Design the upright that frames one side of a clean bench's front opening and holds the plastic guide of its sliding glass in place.

- Datum: the body's front face, at the side of the opening, level with the top of the sill.
- The body's outer side is 50 mm outwards; its corner has a 3.2 mm outside radius.
- The sill's front is 45 mm ahead, with a 9.2 mm outer corner radius. The front cover's lower edge is 565 mm up.
- The guide stands against the body. Its channel is 20 mm wide and 12 mm deep, and its fixing flange reaches 47 mm outwards. It is lowered in from above and has no screws below the cover.
- Glass enters the guide from the opening, 3.5 to 8.5 mm ahead of the body.
- At the top, a latch tab 22 mm wide is welded inside the wall beside the opening, centred 28 mm ahead. It passes on a 100 N forward pull.
- Neighbours are welded and coated 1.2 mm steel.
- 800 a year, half for each side.

The glass has to pass into the post along its whole height, so a closed tube is out. The post is an open channel of 1.2 mm DC01, laser-cut, folded, welded to sill and body, and powder-coated.

Its front is 50 mm wide. The outer wall runs 45.7 mm back, which brings its edge onto the curve of the body's corner for the weld. The wall beside the opening stops 12.5 mm short of the body and leaves that slot for guide and glass.

There the sheet turns in by 12 mm. This return flange stands 0.5 mm in front of the guide: enough play to lower the guide in, too little for it to leave the body.

The outer front corner has an 8 mm inside radius to match the sill. The others have 2 mm, which leaves 26 mm of flat wall for the 22 mm latch tab.

A length of 563 mm keeps 2 mm free under the cover. The section is the same throughout, so a post turned end for end serves the other side.

The model, in build123d:

```python
"""Post, as it stands on the right. z = 0 is at its mid-length, 281.5 mm above the top of the sill; x points outwards and -y to the front."""

from build123d import *

T = 1.2
BEND_R = 2                                 # inside radius of the bends
WORK_Z = 740
POST_W, POST_D, POST_R = 50, 45, 8
BUTT = 0.7                                 # posts and sill reach onto the bend of the sides
COVER_Z = 1305
COVER_GAP = 2
SASH_Y = -6
UP = (0, 0, 1)


def folded(plane, points, start, end, t=T, radii=None):
    """Sheet that lies left of a polyline in plane, from start to end along the normal."""
    path = [Vector(p) for p in points]
    lefts = [Vector(UP).cross(b - a).normalized() for a, b in zip(path, path[1:])]
    inner = [p + (m + n) * t / (1 + m.dot(n)) for p, m, n in zip(path, lefts[:1] + lefts, lefts + lefts[-1:])]
    middle = plane.offset((start + end) / 2)
    with BuildPart() as sheet:
        with BuildSketch(middle):
            Polygon(*path, *inner[::-1], align=None)
        extrude(amount=(end - start) / 2, both=True)
        for n, r in enumerate(radii or [max(BEND_R, t)] * (len(path) - 2), 1):
            hollow, ridge = (inner[n], path[n]) if lefts[n - 1].cross(lefts[n]).Z > 0 else (path[n], inner[n])
            for corner, radius in ((hollow, r), (ridge, r + t)):
                fillet(sheet.edges().sort_by_distance(middle.from_local_coords(corner))[0], radius)
    return sheet.part


half, y = (COVER_Z - COVER_GAP - WORK_Z) / 2, 2 * SASH_Y - 0.5      # its return flange keeps the sash guide against the body

result = folded(Plane.XY, [(12, y), (0, y), (0, -POST_D), (POST_W, -POST_D), (POST_W, BUTT)], -half, half, radii=[BEND_R, BEND_R, POST_R])
```
